A switch box stands over the actuator's spindle on a U-shaped bridge. Two equal feet, one on each side, join the bridge to the actuator. Please design the foot.

Datum is the spindle's axis on the actuator's flat top. The top has M5 threads 40 mm out and 15 mm to either side. The bridge's leg has its outer face 28.5 mm out, is 48 mm wide, and has M5 threads 18 mm up and 15 mm to either side. Its bend may put that face a few tenths out.

On one side, a 3 mm steel plate lies on the foot under the same screws. It starts 33 mm out and needs a flat seat. The box's underside is 31.5 mm up.

A hand may pull the box with 100 N, 75 mm above the actuator. That puts up to 107 N, up or down, on a leg bolt. The area is hosed down. Quantity: 6,000 a year.

The foot has to turn a vertical face into a horizontal one, so an angle of 2 mm DC01 sheet does it: laser cut, bent once and painted against the water.

The upright stands against the outside of the bridge's leg and is 48 mm wide like it. It is 25 mm high, so a 10 mm washer round the bolt at 18 mm still lies fully on steel, and 6.5 mm remain under the box.

The lower leg has two slots 5.5 mm wide. Their centres run from 39.5 to 59 mm, so the foot can be slid against the bridge before its screws are tightened. The bend ends 32.5 mm out, just short of the plate that lies on one foot.

A bolt that lifts with 107 N acts 10.5 mm from the screw. Half the foot, less its slot, is 18.5 mm wide: 107 × 10.5 / (18.5 × 2²/6) = 91 MPa. Mild steel yields at 140 MPa or more.

The model, in OpenSCAD:

```openscad
// Bracket foot.

$fn = 96;

SHEET = 2;
BEND_R = 2;
BRIDGE_X = 28.5;
BRIDGE_W = 48;
SIDE_SCREW_Z = 18;
FOOT_END = 66;
FOOT_H = 25;
FOOT_SLOT = [39.5, 59];
BRACKET_Y = 15;
SCREW_D = 5.5;
eps = 0.01;

function arc(c, r, a0, a1, n = $fn / 4) =
    [for (i = [0:n]) let (a = a0 + (a1 - a0) * i / n) c + r * [cos(a), sin(a)]];

// A strip along y, bent from the upright into the foot.
module bent_strip() {
    bend = [BRIDGE_X + SHEET + BEND_R, SHEET + BEND_R];
    rotate([90, 0, 0])
        linear_extrude(BRIDGE_W, center = true)
            polygon(concat(
                [[BRIDGE_X, FOOT_H]],
                arc(bend, SHEET + BEND_R, 180, 270),
                [[FOOT_END, 0], [FOOT_END, SHEET]],
                arc(bend, BEND_R, 270, 180),
                [[BRIDGE_X + SHEET, FOOT_H]]
            ));
}

module slot(width, x0, x1) {
    translate([0, 0, -eps])
        linear_extrude(SHEET + 2 * eps)
            hull()
                for (x = [x0, x1])
                    translate([x, 0]) circle(d = width);
}

difference() {
    bent_strip();
    for (y = [-BRACKET_Y, BRACKET_Y]) {
        translate([BRIDGE_X - eps, y, SIDE_SCREW_Z])
            rotate([0, 90, 0])
                cylinder(d = SCREW_D, h = SHEET + 2 * eps);
        translate([0, y, 0])
            slot(SCREW_D, FOOT_SLOT[0], FOOT_SLOT[1]);
    }
}
```
